Two upright sheet walls carry the deck of a small indoor robot, and a tie near each end of them has to keep them square when someone pushes the deck sideways with 100 N, which puts about 7 N m into each end of each tie. The walls' inner faces are 176 mm apart; each wall has two 5.5 mm holes for each tie, 14 mm in from its end edge and 18 mm above and below the datum, which is the tie's mid-height on the centre line, and the screws are driven from outside. The tie may not stand out past the wall ends or rise more than 40 mm above the datum, one of the two also takes the M4 screw of a cable clip 13 mm to the right and 18 mm below the datum, and 300 are needed a year for dry rooms.

The joint has to resist turning, so the height matters more than the thickness. I make a shallow channel from 2 mm DC01, laser cut with two bends: a web 176 long and 60 high, and a 24 flange at each end that lies flat against the wall.

With the screws 36 apart, 7 N m is a pull of about 194 N on one of them. The web sees 7,000 / (2 × 60² / 6) = 5.8 N/mm² at its ends, so its three 24 mm holes cost nothing that matters.

Each flange has two 6.4 holes for M5 clinch nuts, because nobody can hold a loose nut inside while driving from outside. They sit 10 from the flange's edge, clear of the bend. A 5.4 hole takes the clip's M4 clinch nut. Both beams have it, so there is only one part to make.

CAD program (CadQuery, mm):

```python
"""Cross beam, where it stands in the robot: the datum is at x = 0, z = 443, and the web's outer face is at y = 95, flush with the wall ends.
Right is +x, as seen from between the walls."""

import cadquery as cq


def corners(w, h, x=0, y=0):
    return [(x + i * w / 2, y + j * h / 2) for i in (-1, 1) for j in (-1, 1)]


SHEET, BEND_R, FLANGE = 2, 2, 24  # the frame's bent steel
BAY_HALF, BAY_LONG = 88, 190  # the walls' inner faces, from the centre line, and their length
BEAM_Z, BEAM_H, BEAM_PITCH, BEAM_SCREW_Y = 443, 60, 36, BAY_LONG / 2 - 14
BEAM_SCREWS = corners(2 * BEAM_SCREW_Y, BEAM_PITCH, 0, BEAM_Z)
BEAM_CLIP = (0, BEAM_Z - 18)

CLINCH = {4: (5.4, 7.9, 2), 5: (6.4, 8.7, 2), 6: (8.75, 11, 4)}  # shank and hole, body, height

BEAM_CLIP_SCREW = (BEAM_CLIP[0] + 13, BEAM_CLIP[1])

y = BAY_LONG / 2
inside = (
    cq.Workplane("XY", origin=(0, y - FLANGE, BEAM_Z))
    .box(2 * (BAY_HALF - SHEET), FLANGE - SHEET, BEAM_H, centered=(True, False, True))
    .edges("|Z and >Y")
    .fillet(BEND_R)
)
flange_holes = (
    cq.Workplane("YZ")
    .pushPoints(BEAM_SCREWS)
    .circle(CLINCH[5][0] / 2)
    .extrude(BAY_HALF, both=True)
)
web_holes = (
    cq.Workplane("XZ")
    .pushPoints([(x, BEAM_Z) for x in (-50, 0, 50)])
    .circle(24 / 2)
    .pushPoints([BEAM_CLIP_SCREW])
    .circle(CLINCH[4][0] / 2)
    .extrude(-y)
)
beam = (
    cq.Workplane("XY", origin=(0, y - FLANGE, BEAM_Z))
    .box(2 * BAY_HALF, FLANGE, BEAM_H, centered=(True, False, True))
    .edges("|Z and >Y")
    .fillet(BEND_R + SHEET)
    .cut(inside)
    .cut(flange_holes)
    .cut(web_holes)
)

result = beam
```
